The lower rear edge of a cart's cabinet needs closing between the floor plate and a removable rear panel. The frame's two side plates have outer faces 206 mm apart and a rounded corner of 63.5 mm radius, on which this part lies and is welded. Seen from the side, the floor plate's underside is the datum for height, and it ends where the round begins. The rear panel's outer face stands 65 mm behind that point, and its lower edge is 69 mm above the datum. Side covers 1.5 mm thick lie against the side plates, and their edges should not catch shoes or mops. It sees kicks and wet cleaning but carries no load. 200 are made each year.

With no load to carry, the part can be as thin as welding and kicks allow. I use 1.5 mm DC01 sheet, laser cut and rolled once; it bends easily and takes the same powder coat as the frame.

The inside radius of 63.5 mm lies on the side plates' edges, which hold the sheet to shape during welding. At the front it laps 20 mm under the floor plate, so the joint is covered from below. At the rear a straight tail of 5 mm rises above the round, flush with the rear panel, and stops 0.5 mm under it so that the panel comes off freely.

The width is 210 mm, 2 mm past the side plates on each side. That covers the edges of the 1.5 mm side covers.

The model, in build123d:

```python
"""Rear corner. z runs up from the ground and y rearward from the cabinet's middle: the floor plate's underside is at z = 101.5, and it ends, where the round begins, at y = 180."""

from build123d import *

CAB_W = 210
CAB_D = 490
CAB_BOTTOM = 100
CORNER = 65
SKIN = 1.5  # thickness of the sheet
REAR = CAB_D / 2
LAP = 20  # under the floor plate


def outline(corners, plane=Plane.XY):
    """A sketch through corners; a corner with a third number is rounded with that radius."""
    with BuildSketch(plane) as sketch:
        with BuildLine():
            Polyline(*[c[:2] for c in corners], close=True)
        make_face()
        for c in (c for c in corners if len(c) > 2):
            fillet(sketch.vertices().sort_by_distance((c[0], c[1], 0))[0], c[2])
    return sketch.sketch


BAND_TAIL = 5  # of the rear corner, above its round

start, top = REAR - CORNER - LAP, CAB_BOTTOM + CORNER + BAND_TAIL
with BuildPart() as part:
    extrude(outline([(start, CAB_BOTTOM), (REAR, CAB_BOTTOM, CORNER), (REAR, top), (REAR - SKIN, top), (REAR - SKIN, CAB_BOTTOM + SKIN, CORNER - SKIN), (start, CAB_BOTTOM + SKIN)], Plane.YZ), CAB_W / 2, both=True)

result = part.part
```
